- Carries the lying part of an energy chain along the back of a gantry's moving bridge.
- Chain: 54 mm wide, 35 mm high; wants about 2 mm of play each side. With cables it weighs up to 5 kg.
- Bridge: painted steel tube, 2,100 mm long and 150 mm high. Datum: the middle of its rear face, at the lower edge.
- The chain's fixed end takes two M6 screws, 155 mm right of the datum and 19 and 43 mm behind the face.
- The centre of the chain's bend rolls between 867 and 68 mm left of the datum. Cables enter from the right.
- A sensor hub sits on the same face from 95 mm up.
- 30 needed yearly.

One folded channel does the job: a floor, a tall back against the bridge and a lower lip outside. It is 2 mm DC01 sheet, laser-cut with its holes, folded, stitch-welded to the bridge and painted with it.

The floor is 62 mm wide outside. Less two 2 mm walls it leaves 58 mm, so the 54 mm chain has 2 mm of play each side. The back is 45 mm high, which gives the welds a face to hold and ends 50 mm below the hub. The lip is 25 mm high; its inside covers 23 mm of the chain's 35 mm, enough to keep the links in line.

At 1,860 mm long and centred on the bridge, the tray reaches 930 mm to the left, 63 mm past the last position of the bend's centre. The same length to the right supports the incoming cables. Two 6.6 mm holes take the chain's end screws.

The model, in OpenSCAD:

```openscad
// Y tray. y = 0 is the bridge's rear face.

$fn = 96;
eps = 0.01;

CLEAR_6 = 6.6;
SHEET = 2;
BRIDGE = 150;
CHAIN_W = 54;
CHAIN_SCREWS = [-12, 12];
CHAIN_HOLE = 15;
CHAIN_PLAY = 2;
X_TRAY_W = CHAIN_W + 2 * (CHAIN_PLAY + SHEET);
Y_CHAIN_Y = BRIDGE / 2 + X_TRAY_W / 2;
Y_CHAIN_FIXED = 170;
Y_TRAY = [X_TRAY_W, 45, 25];  // width, back, lip
Y_TRAY_L = 1860;

module rounded(size, r) {
    offset(r = r) offset(delta = -r) square(size);
}

// Section of the folded sheet; the inside radius is one thickness.
module folded(w, back, lip, t) {
    difference() {
        rounded([w, 2 * back], 2 * t);
        translate([t, t]) rounded([w - 2 * t, 2 * back], t);

        // Top edges of the back and the lip
        translate([-eps, back]) square([w + 2 * eps, 2 * back]);
        translate([w / 2, lip]) square([w, 2 * back]);
    }
}

difference() {
    translate([-Y_TRAY_L / 2, 0, 0])
        rotate([90, 0, 90])
            linear_extrude(Y_TRAY_L)
                folded(Y_TRAY[0], Y_TRAY[1], Y_TRAY[2], SHEET);

    // Chain screws
    for (v = CHAIN_SCREWS)
        translate([Y_CHAIN_FIXED - CHAIN_HOLE, Y_CHAIN_Y - BRIDGE / 2 + v, -eps])
            cylinder(d = CLEAR_6, h = SHEET + 2 * eps);
}
```
